- Job: stiffen the floor plate of a 250 kg trench robot from below. Two are used, one on each side of the middle.
- The floor plate is steel, 8 mm thick, 596 wide and 916 long. Its underside is 42 mm above the ground.
- The body stands on castors 350 mm ahead of the plate's centre and on hinges 145 mm behind it. Wheel openings narrow the plate to 288 mm between them.
- Load: up to 200 N m of bending in each stiffener.
- Room: between 50 and 120 mm from the centre line, where a charging contact and the castor openings begin. This part may not hang lower than 18 mm above the ground.
- Wet, dusty trench floor.
- 40 a year.

The plate is weakest between the wheel openings, so the stiffener has to run straight past them. There are only 24 mm of height under the plate, which suits a flat box section: 40 × 20 × 2 mm in S235, laid on its wide side. Its underside is then 22 mm above the ground.

Taken alone, without help from the plate, the section has a modulus of about 1,380 mm³. The 200 N m give 200,000/1,380 = 145 MPa, under the steel's 235. Welded to the plate it does better.

At 840 mm long it passes both the castors and the hinges, and stops 38 mm short of the plate's ends. It is stock section sawn square, with no holes or bends, and the same piece serves left and right.

Against the wet floor, the outside is painted with the frame. Paint does not reach the middle of a bore 36 × 16 mm and 840 long, and with paint alone the 2 mm wall would rust from inside. So cavity wax is sprayed in from both ends, with a lance that reaches the middle, 420 mm in. This is done after all welding and painting, and before the body's skirt goes on and covers the ends. The ends stay open, so that water can run out.

CAD program (CadQuery, mm):

```python
"""Keel, the stiffener under the floor plate. Drawn about its own middle, with its length along x and its wide side flat."""

import cadquery as cq

TUBE_W, TUBE_H, TUBE_WALL, TUBE_R = 40, 20, 2, 3
KEEL_L = 840  # the bore gets cavity wax from both open ends, after the frame is painted

bore = (
    cq.Workplane("YZ")
    .rect(TUBE_W - 2 * TUBE_WALL, TUBE_H - 2 * TUBE_WALL)
    .extrude(KEEL_L / 2, both=True)
    .edges("|X")
    .fillet(TUBE_R - TUBE_WALL)
)

result = (
    cq.Workplane("YZ")
    .rect(TUBE_W, TUBE_H)
    .extrude(KEEL_L / 2, both=True)
    .edges("|X")
    .fillet(TUBE_R)
    .cut(bore)
)
```
